A treadmill's handrail is made in two lengths so that the hoop over the console can be fitted last. Design the connector inside the joint.

From the plane where the tubes meet: the lower tube, 41.3 mm outside and 38.3 mm bore, may be welded to the connector. The upper tube has the same outside and a 38.7 mm bore, and must slide on by hand after painting. It has two 4.6 mm holes in one side, 25 and 55 mm above the joint, for 4.2 mm tapping screws.

If someone hangs 300 N on the hoop at one corner, 275 mm above the joint, the connector sees 83 N·m. Hands pass over the joint, so the outside must run flush. Each machine has two joints: 4,000 a year.

Flush outside means the connector has to be a spigot. Stock steel tube of 38.1 mm fits both bores: 0.2 mm of play in the lower tube, close enough to weld, and 0.6 mm in the upper, enough to slide over paint.

With a 1.9 mm wall its section modulus is about 1,860 mm³, so 83 N·m gives 44 MPa at the joint. Mild steel is ample.

The length is 150 mm, half in each tube. Those 75 mm, about twice the diameter, carry the bending by contact, so the two screws only have to stop the hoop lifting or turning. Their 3.4 mm pilot holes go through one wall, 25 and 55 mm above the middle, and the tapping screws cut their own thread there. The piece is sawn and drilled in a jig before welding.

The model, in FreeCAD:

```python
"""Joint sleeve."""

import FreeCAD as App
import Part
from FreeCAD import Vector

PILOT = 3.4
BAR_WALL = 1.9
SLEEVE_D, SLEEVE_L, HOOP_SCREW_Y = 38.1, 150, (25, 55)

base = Vector(0, 0, -SLEEVE_L / 2)
sleeve = Part.makeCylinder(SLEEVE_D / 2, SLEEVE_L, base).cut(
    Part.makeCylinder(SLEEVE_D / 2 - BAR_WALL, SLEEVE_L, base)
)

# From the sleeve axis out through the +Y wall only
holes = [
    Part.makeCylinder(PILOT / 2, SLEEVE_D, Vector(0, 0, z), Vector(0, 1, 0))
    for z in HOOP_SCREW_Y
]

result = sleeve.cut(holes)
Part.show(result)
```
